Rain must not get behind the switch panel on a robot's back. Design the seal between panel and skin. Datum: the panel's centre, y upward.

- The panel is a flat trapezium, 128 mm wide below, 96 mm above and 208 mm high, with 8 mm corners. The seal must not show beyond it.
- M4 screws at (±54, -95), (±49, -30), (±43, 40) and (±39, 95).
- The skin behind has three overlapping round openings on the centreline: 76 mm across at y -56, 89 mm at y 4, 60 mm at y 62.
- Switch bodies pass through, up to 37 mm each side between y -16 and 24, and from y -81 to 82 in height.
- The panel is to sit 0.8 mm off the skin.
- The panel comes off for service and the seal is used again.
- Five a year.

Both faces are flat, so a flat sheet seals them. EPDM stands rain and sun, and 1 mm sheet squeezed to 0.8 mm gives the wanted gap. The gasket is laser-cut: no tool is needed for five a year.

The outline is the panel's own, so nothing shows. The window is a trapezium 88 mm wide below, 68 mm above and 176 mm high, with 8 mm corners. It lets the switch bodies through, with little more than half a millimetre beside the widest. It is one plain window and does not follow the three round openings, so the rubber overhangs them in places. What counts is the land that lies on skin: 10 mm at its narrowest, below the lowest opening.

Eight holes of 4.5 mm let the screws pass. The rubber between hole and window is about 4 mm at the least, so the ring stays in one piece when it is lifted off.

The model, in CadQuery:

```python
"""Switch gasket."""

import cadquery as cq

GASKET_T = 1
SWITCH_PANEL = (128, 96, 208)
SWITCH_SCREWS = ((54, -95), (49, -30), (43, 40), (39, 95))
SWITCH_WINDOW = (88, 68, 176)  # in the panel's gasket
CLEAR = {3: 3.4, 4: 4.5, 5: 5.5, 6: 6.6, 8: 9}  # ISO 273, medium


def trapezium(below, above, height, radius):
    return (
        cq.Workplane("XY")
        .polyline([(-below / 2, -height / 2), (below / 2, -height / 2), (above / 2, height / 2), (-above / 2, height / 2)])
        .close()
        .extrude(GASKET_T)
        .edges("|Z")
        .fillet(radius)
    )


SWITCH_PANEL_HOLES = [(way * x, y) for x, y in SWITCH_SCREWS for way in (-1, 1)]

result = (
    trapezium(*SWITCH_PANEL, 8)
    .cut(trapezium(*SWITCH_WINDOW, 8))
    .faces(">Z")
    .workplane(origin=(0, 0, GASKET_T))
    .pushPoints(SWITCH_PANEL_HOLES)
    .hole(CLEAR[4])
)
```
